We're building a stores basket for a tracked robot, and its rectangular floor frame lacks the two short members. One design serves front and rear, 300 a year.

The frame is 730 mm wide outside. Its long members are 20 mm square steel tube with ends cut at 45 degrees, and the corners must finish flush and shut against rain. From the centre line, the member rests on two steel beams, from 245.5 to 273.5 mm on each side, and is welded to them.

Its outer face takes welded fittings: hinge barrels 300 mm each side of centre at the front, and three upright posts, one at the centre and two at 300 mm, at the rear.

Somebody will set an 80 kg load down on its middle, so allow 800 N between the beams. Everything is painted after welding. Weight matters, because the basket is lifted off for service.

To finish flush with the long members, this one is also 20 mm square tube. I saw it from S235 with a 45 degree mitre at each end, 730 mm over the long face and 690 mm over the short one. The mitres meet those of the neighbours, so the corner weld closes both tubes and no plugs are needed.

What remains to choose is the wall. Between the beams the span is 491 mm, and 800 N at its middle gives 800 x 491 / 4 = 98 Nm. With a 1.5 mm wall and rounded corners the section modulus is about 583 mm³, so the stress is 168 MPa against a yield of 235 MPa. A thicker wall would only add weight.

There are no holes: barrels and posts are welded on, and the tube stays shut. Both ends are alike, so the piece fits front and rear.

The part in build123d (millimetres):

```python
"""Frame end. X runs along the tube from the middle of one mitre, so the frame's centre line is at X = 355; the long outer face is at Y = -10."""

from collections import namedtuple
from math import radians, tan
from build123d import *

Tube = namedtuple("Tube", "w h wall length start end", defaults=((0, 0), (0, 0)))  # start, end: the saw's (mitre, bevel)
BASKET_Y = 365
FRAME = 20
FRAME_END = Tube(FRAME, FRAME, 1.5, 2 * BASKET_Y - FRAME, (45, 0), (-45, 0))
size = FRAME_END

spare = size.w + size.h
with BuildPart() as tube:
    with BuildSketch(Plane.YZ.offset(-spare)):
        RectangleRounded(size.w, size.h, 2 * size.wall)
        RectangleRounded(size.w - 2 * size.wall, size.h - 2 * size.wall, size.wall, mode=Mode.SUBTRACT)
    extrude(amount=size.length + 2 * spare)
    for x, (mitre, bevel), keep in ((0, size.start, Keep.TOP), (size.length, size.end, Keep.BOTTOM)):
        split(bisect_by=Plane((x, 0, 0), z_dir=(1, -tan(radians(mitre)), -tan(radians(bevel)))), keep=keep)

result = tube.part
```
